- 100,000 a year, for the greased gearbox of a walking toy.
- The gear turns on a fixed 2 mm steel pin; x runs along the pin.
- Driven at x = 13.4 to 15.8 mm by a 10-tooth pinion, module 0.5, 20 degrees, shifted out 0.3 module, at 1,940 rpm.
- Drives a 33-tooth wheel, same module, shifted in 0.3, at 178 rpm. That wheel normally lies at x = 3 to 5.6 mm, but belongs to an overload clutch and slides to x = 2.2 when it slips. It must stay in mesh.
- Centre distances: 10.8 mm to both.
- Between them, at x = 7.8 to 12.8 mm, the tips of a large gear pass 4.0 mm from this axis.
- Thrust faces at x = 1.8 and 15.35 mm; the latter has a recess 4.4 mm across and 0.5 deep round the pin.
- Torque about 12 mN m at clutch slip.

The two meshes lie far apart along the pin, and one of them moves. That sets the shape: a 33-tooth wheel at one end, a 10-tooth pinion at the other, and a plain hub between.

The pinion runs from x = 1.95 to 6.4 mm. It covers the clutch wheel's whole slide, so the teeth never leave mesh while it slips.

The hub is 6.4 mm across. It passes the large gear's tips with 0.8 mm to spare.

Moulded acetal suits the greased pin. At slip a pinion tooth carries 12/2.5 = 4.8 N over 2.6 mm, about 12 MPa with a form factor of 0.3.

The bore is cored from both ends and is narrowest, 2.12 mm, in the middle. The gate is on the wheel's end beside the bore, so its stub turns inside the recess. End play is 0.15 mm a side.

The part in build123d (millimetres):

```python
"""Second gear, drawn along z, which is the brief's x. Its pinion spans the clutch wheel's whole lift."""

from math import acos, atan2, copysign, cos, degrees, pi, radians, sin, tan
from build123d import *

def step(point, distance, angle):
    """The place that lies a distance from a point, at an angle from the first axis."""
    return point[0] + distance * cos(radians(angle)), point[1] + distance * sin(radians(angle))


CORE_DRAFT = 0.6
FINE, COARSE = (0.5, 20, 0.04), (0.8, 25, 0.08)  # module, pressure angle and thinning of a tooth; both ends of this gear are fine
SHIFT = 0.3
PINION_TEETH, WHEEL_TEETH, DRIVE_TEETH, OUTPUT_TEETH = 10, 33, 8, 24
FACE = 1.8
CLUTCH_FACE = 2.6
SECOND_X = 13.4
CLUTCH_X = 3
PIN_D = 2
PIN_PLAY = 0.12
END_PLAY = 0.15
HUB_D = 6.4
DOG_HEIGHT = 0.8
DOG_X = CLUTCH_X + CLUTCH_FACE + DOG_HEIGHT
BOX_SPLIT = CLUTCH_X - DOG_HEIGHT - 0.4  # the thrust face at the pinion's end, 0.4 clear of the clutch wheel's whole lift


def outline(corners, inset=0.0):
    """A closed wire through corners (u, v) or (u, v, radius), its sides moved in by inset."""
    points = [Vector(c[0], c[1]) for c in corners]
    hand = copysign(1, sum(a.cross(b).Z for a, b in zip(points, points[1:] + points[:1])))
    turns = []
    for k, (point, corner) in enumerate(zip(points, corners)):
        into, out = (point - points[k - 1]).normalized(), (points[(k + 1) % len(points)] - point).normalized()
        turn = atan2(into.cross(out).Z, into.dot(out))
        inward = Vector(-into.Y - out.Y, into.X + out.X).normalized() * hand
        point += inward * (inset / cos(turn / 2))
        if len(corner) < 3 or not corner[2]:
            turns.append((point, None, point))
            continue
        convex = copysign(1, turn * hand)
        radius = max(corner[2] - inset * convex, 0.2)
        reach = radius * tan(abs(turn) / 2)
        turns.append((point - into * reach, point + inward * convex * radius * (1 / cos(turn / 2) - 1), point + out * reach))
    edges = []
    for (start, middle, end), (following, _, _) in zip(turns, turns[1:] + turns[:1]):
        if middle is not None:
            edges.append(Edge.make_three_point_arc(start, middle, end))
        if (following - end).length > 1e-6:
            edges.append(Edge.make_line(end, following))
    return Wire(edges)


def sketch(plane, corners, height=0.0):
    return Face(plane.offset(height) * outline(corners))


def half_section(profile):
    """A sketch through corners (radius, height), to be revolved about z."""
    return sketch(Plane.XZ, profile)


def spun(plane, profile, arc=360):
    """A profile (radius, height) revolved about the plane's normal, from its x axis on."""
    return plane * Solid.revolve(half_section(profile), arc, Axis.Z)


def post(plane, d, start, end, draft=CORE_DRAFT, lead=0.0):
    """A round post or hole, d across at the start and narrowing by the draft; lead flares its start, or chamfers it if negative."""
    way, radius = copysign(1, end - start), d / 2
    mouth = [(radius + lead, start), (radius, start + way * abs(lead))] if lead else [(radius, start)]
    return spun(plane, [(0, start), *mouth, (radius - abs(end - start) * tan(radians(draft)), end), (0, end)])


def cut(*tools):
    add(list(tools), mode=Mode.SUBTRACT)


def teeth(count):
    """Involute teeth, one of them on the x axis; pinions are shifted out and wheels in. Coarse teeth have round roots."""
    coarse, pinion = count in (DRIVE_TEETH, OUTPUT_TEETH), count in (PINION_TEETH, DRIVE_TEETH)
    module, pressure, thinning = COARSE if coarse else FINE
    shift, angle, pitch = SHIFT if pinion else -SHIFT, radians(pressure), module * count / 2
    addendum = 1 if not pinion else 0.85 if coarse else 0.9
    base, root, tip = pitch * cos(angle), pitch + module * (shift - 1.25), pitch + module * (shift + addendum)
    involute = lambda a: tan(a) - a
    half = lambda r: degrees((module * (pi / 2 + 2 * shift * tan(angle)) - thinning) / (2 * pitch) + involute(angle) - involute(acos(base / max(r, base))))
    low, edges = max(base, root), []
    for k in range(count):
        spot = lambda r, way, tooth=k: Vector(step((0, 0), r, 360 * tooth / count + way * half(r)))
        edges += [Edge.make_three_point_arc(*(spot(r, way) for r in (low, (low + tip) / 2, tip))) for way in (-1, 1)]
        edges.append(Edge.make_line(spot(tip, -1), spot(tip, 1)))
        if coarse:
            edges.append(Edge.make_three_point_arc(spot(low, 1), spot(root, 0, k + 0.5), spot(low, -1, k + 1)))
        else:
            edges += [Edge.make_line(spot(root, way), spot(low, way)) for way in (-1, 1) if root < low]
            edges.append(Edge.make_line(spot(root, 1), spot(root, -1, k + 1)))
    return Face(Wire(edges))


def toothed(count, x0, x1):
    extrude(teeth(count).moved(Location((0, 0, x0))), amount=x1 - x0, dir=(0, 0, 1))


def pin_bore(x0, x1, d=PIN_D):
    """Cored from both ends, and narrowest in the middle."""
    middle, r = (x0 + x1) / 2, (d + PIN_PLAY) / 2
    mouth = r + (middle - x0) * tan(radians(0.55))
    return spun(Plane.XY, [(0, x0), (mouth + 0.15, x0), (mouth, x0 + 0.15), (r, middle), (mouth, x1), (0, x1)])


def compound_gear(wheel_x, pinion_x, root):
    """A wheel, and a pinion that reaches from pinion_x to its root on the wheel or on a hub."""
    toothed(WHEEL_TEETH, wheel_x, wheel_x + FACE)
    if root < wheel_x:
        add(post(Plane.XY, HUB_D, wheel_x, root))
    toothed(PINION_TEETH, pinion_x, root)
    cut(pin_bore(pinion_x, wheel_x + FACE), post(Plane.XY, 12.6, wheel_x + FACE, wheel_x + FACE - 0.5, 5) - post(Plane.XY, HUB_D, wheel_x, wheel_x + FACE, 3))


with BuildPart() as gear:
    compound_gear(SECOND_X, BOX_SPLIT + END_PLAY, DOG_X)

result = gear.part
```
